This piece roofs a chiller's air duct, carries the control board and steadies the case sides. Datum: duct centre x = 0, case mid-plane y = 0, fan towards +y, z = 0 on top of the heat sinks.

- Duct walls: outer faces x = ±68.5; M4 points x = ±58.5, y = −70 and 0.
- Sinks, ending at y = 16: M4 points (−14, −49), (14, −19); pull 40 N.
- Fan plate at y = 57; its suction must also cool the board.
- Board 96 × 150, centred at (16, −10); M3 points x = −27 and 59, y = −80, −18, 60.
- Leads: grommets for 14 mm holes at (−44, 78), (−52, 44), (−52, 24).
- Case sides: y = ±98.5. M3 screws at x = 37.5, z = 25 on both; on +y also x = −7 and 37.5, z = 49. On −y an M4 thumb screw, x = 0, z = 14.5.
- 1,500 yearly.

Everything here hangs on a plate with two upright ends, so I cut and fold it from 1.5 mm 5052 aluminium. The sinks' 40 N, on two lines 44.5 mm inside the wall screws, bends it with 890 N mm; over the sinks' length that is 25 MPa.

The plate is 137 mm wide, flush with the walls' outer faces, and 196.4 mm long, which leaves 0.3 mm to each case side. Its end flanges are 70 mm wide, to take in every case screw. They stand 33 mm high on the −y side and 57 mm on the +y side, each 8 mm past its highest screw.

Holes for case screws, thumb screw and board posts are sized for clinched nuts and standoffs, since the case closes over them. Six slots, 24 × 5 mm, lie between the sinks' end and the fan plate and under the board, so the fan draws air past it.

The part in CadQuery (millimetres):

```python
"""Deck, drawn where it sits in the chiller: the brief's datum lies at (102, 0, 282)."""

import cadquery as cq

BOTH = (-1, 1)
T = 1.5
BEND_R = 1.5
RELIEF = 4
CASE_PLAY = 0.3
SCREW_IN = 10
M4_HOLE = 4.8
M3_CLINCH, M4_CLINCH = 4.2, 5.4
HALF = 100
SEAM_SCREW_Z = 331
INNER = HALF - T - CASE_PLAY
CORE_X = 102
DUCT_HALF = 67
SLOT_W = 5
SLOT_PITCH = 7.95
THUMB_Z = 296.5
DECK_Z = 282
CORE_Y = -34
PLATE_T = 9.5
LID_T = 2.5
MODULE_T = 4
SINK_T = 8
MOUNT_Y = 15
COLD_HALF = (PLATE_T + LID_T) / 2
WALL_X = {s: CORE_X + s * (DUCT_HALF + T) for s in BOTH}
BOARD_AT = (118, -10)
BOARD_HOLES = [(43 * i, y) for i in BOTH for y in (-70, -8, 70)]
GROMMET_BORE = 10
GROMMET_WALL = 2

DECK_SCREWS = [(139.5, 307)]
SEAM_SCREWS = [(x, SEAM_SCREW_Z) for x in (95, 139.5)]
DECK_NUTS = {-1: DECK_SCREWS, 1: DECK_SCREWS + SEAM_SCREWS}
THUMB = (CORE_X, THUMB_Z)
FLANGE_X = {s: WALL_X[s] - s * SCREW_IN for s in BOTH}
HIGH_TABS = (-70, 0)
ROOF_SCREWS = [(FLANGE_X[s], y) for s in BOTH for y in HIGH_TABS]
CORE_SCREWS = [
    (CORE_X + s * (COLD_HALF + MODULE_T + SINK_T / 2), CORE_Y + s * MOUNT_Y) for s in BOTH
]
BOARD_POSTS = [(BOARD_AT[0] + x, BOARD_AT[1] + y) for x, y in BOARD_HOLES]
DECK_GROMMETS = [(58, 78), (50, 44), (50, 24)]


def flange(body, x, s, width, height):
    """Folds a flange between two reliefs; x is the middle of its outer edge."""
    corner = (x, s * INNER, DECK_Z)
    relief = cq.Workplane("XY", origin=corner).box(
        width + 2 * RELIEF, 2 * RELIEF, T, centered=(True, True, False)
    )
    strip = (
        cq.Workplane("YZ", origin=(x - width / 2, s * INNER, DECK_Z))
        .polyline([
            (-s * RELIEF, 0),
            (0, 0),
            (0, height),
            (-s * T, height),
            (-s * T, T),
            (-s * RELIEF, T),
        ])
        .close()
        .extrude(width)
        .edges(cq.selectors.NearestToPointSelector(corner))
        .fillet(BEND_R + T)
        .edges(cq.selectors.NearestToPointSelector((x, s * (INNER - T), DECK_Z + T)))
        .fillet(BEND_R)
    )
    return body.cut(relief).union(strip)


def deck_holes(points, d):
    """Tools for holes through the plate, at (x, y)."""
    return cq.Workplane("XY", origin=(0, 0, DECK_Z)).pushPoints(points).circle(d / 2).extrude(T)


def side_holes(s, points, d):
    """Tools for holes through the flange on side s, at (x, z)."""
    return (
        cq.Workplane("XZ", origin=(0, s * HALF, 0))
        .pushPoints(points)
        .circle(d / 2)
        .extrude(s * 3 * T)
    )


deck = cq.Workplane("XY", origin=(CORE_X, 0, DECK_Z)).box(
    WALL_X[1] - WALL_X[-1], 2 * INNER, T, centered=(True, True, False)
)
for s in BOTH:
    deck = flange(deck, 122, s, 70, max(z for _, z in DECK_NUTS[s]) + 8 - DECK_Z)

# the fan draws air past the board
slots = (
    cq.Workplane("XY", origin=(138, 36, DECK_Z))
    .rarray(SLOT_PITCH, 1, 6, 1)
    .slot2D(24, SLOT_W, 90)
    .extrude(T)
)
deck = deck.cut(slots)

deck = deck.cut(deck_holes(ROOF_SCREWS + CORE_SCREWS, M4_HOLE))
deck = deck.cut(deck_holes(BOARD_POSTS, M3_CLINCH))
for s in BOTH:
    deck = deck.cut(side_holes(s, DECK_NUTS[s], M3_CLINCH))
deck = deck.cut(side_holes(-1, [THUMB], M4_CLINCH))
deck = deck.cut(deck_holes(DECK_GROMMETS, GROMMET_BORE + 2 * GROMMET_WALL))

result = deck
```
